The rear half of a silenced generator set needs a roof that sheds rain and lets 5 m³/s of cooling air out upward; 300 are made a year. From a datum on the middle line at the first end, level with the end wall's top, it runs 1,880 mm to that wall's outer face, over side walls 1,300 mm apart outside whose tops lie 66 mm lower, and over end-wall shoulders sloping 45° through 63 mm. M6 nuts wait 81 mm down in both side walls at x = 56.5, 371.5, 686.5, 805, 1,145, 1,485 and 1,825, and in the end wall at x = 1,856, y = ±280; a hand must reach the radiator cap at x = 885, beneath a 190 mm square cover screwed at ±78 mm, and a 728 × 1,058 mm grating hangs underneath, centred at x = 1,400.

The roof has to close three walls, keep rain out everywhere but at the air outlet, and still leave two openings. It is one 2 mm DC01 sheet, laser cut, folded and powder coated, because 300 a year would hardly repay a press tool of this length.

Four 45° bends give a flat top 1,176 mm wide, two shoulders that follow the end wall, and two skirts. The skirts stand outside the side walls and lap them by 32 mm, so water drips clear of the joint. Sixteen holes of 7.6 mm leave each M6 screw 0.8 mm of play all round, since the nuts sit in several separate panels.

The outlet is 708 × 1,038 mm, so the grating laps its edge by 10 mm all round. Air passes the opening at about 5 / 0.73 = 6.8 m/s. Rain falls in through it too, into a chamber whose floor has two 20 mm drain holes. A 140 mm hole admits a hand to the radiator cap, and four 8.7 mm holes round it take press-in nuts for the cover.

The part in OpenSCAD (millimetres):

```openscad
// Discharge roof.

$fn = 96;
eps = 1;

LENGTH = 3600;  // of the whole set, between its end walls' outer faces
WIDTH = 1300;
HEIGHT = 1970;
SIDE = WIDTH / 2;
SHEET = 2;  // bent to an inside radius of one thickness
CLEAR_6 = 6.6;
CLINCH_6 = 8.7;
SEAMS = [0, 343, 978, 1562, 1720, 2463, LENGTH];
LONG_BAY_X = (SEAMS[4] + SEAMS[5]) / 2;
EAVES = 1870;
ROOF_KNEE = 1906;
ROOF_CHAMFER = HEIGHT - ROOF_KNEE;
BOLT_IN = 24;
END_FEET = 280;
SKIRT_Z = 1887;
LONG_SCREWS = row(3, 315);
FAR_SCREWS = row(4, 340, 565);
SKIRT_XS = [for (x = LONG_SCREWS) LONG_BAY_X + x, for (x = FAR_SCREWS) LENGTH - x];
HATCH_X = 2605;
HATCH_HOLE = 140;
HATCH_SCREW = 78;
OUTLET_X = 3120;  // the air leaves through a grating under the roof, which laps over its edge
OUTLET_CELLS = [11, 32];
OUTLET_LAP = 10;
GRATING_MESH = [66, 33];
GRATING_BAR = [25, 2];
GRATING = [for (i = [0, 1]) OUTLET_CELLS[i] * GRATING_MESH[i] + GRATING_BAR[1]];

start = SEAMS[4];
out = SIDE + SHEET;

function row(count, pitch, middle = 0) =
    [for (k = [0 : count - 1]) middle + (k - (count - 1) / 2) * pitch];

// Roof outline seen from its end, running on below the eaves.
module roof_outline() {
    low = EAVES - HEIGHT - 10;
    polygon([
        [out, low], [out, -ROOF_CHAMFER], [out - ROOF_CHAMFER, 0],
        [-out + ROOF_CHAMFER, 0], [-out, -ROOF_CHAMFER], [-out, low]
    ]);
}

// Bent sheet seen on edge, open at the eaves.
module folded() {
    difference() {
        offset(r = 2 * SHEET) offset(delta = -2 * SHEET) roof_outline();
        offset(r = SHEET) offset(delta = -2 * SHEET) roof_outline();
        translate([-out - eps, EAVES - HEIGHT - 20]) square([2 * (out + eps), 20]);
    }
}

// A round cut through the top sheet.
module top_hole(d, x, y = 0) {
    translate([x, y, -SHEET - eps]) cylinder(d = d, h = SHEET + 2 * eps);
}

// The origin lies on the middle line of the roof's upper face, at its first end: 2 mm above the end wall's top.
module roof_sheet() {
    difference() {
        rotate([90, 0, 90]) linear_extrude(LENGTH - start) folded();

        for (x = SKIRT_XS)
            translate([x - start, 0, SKIRT_Z - HEIGHT])
                rotate([90, 0, 0])
                    cylinder(d = CLEAR_6 + 1, h = 2 * (out + eps), center = true);

        for (y = [-END_FEET, END_FEET])
            top_hole(CLEAR_6 + 1, LENGTH - BOLT_IN - start, y);
    }
}

difference() {
    roof_sheet();

    top_hole(HATCH_HOLE, HATCH_X - start, $fn = 192);

    for (x = [-HATCH_SCREW, HATCH_SCREW], y = [-HATCH_SCREW, HATCH_SCREW])
        top_hole(CLINCH_6, HATCH_X - start + x, y);

    translate([OUTLET_X - start, 0, -SHEET - eps])
        linear_extrude(SHEET + 2 * eps)
            offset(r = 20) offset(delta = -20)
                square([for (v = GRATING) v - 2 * OUTLET_LAP], center = true);
}
```
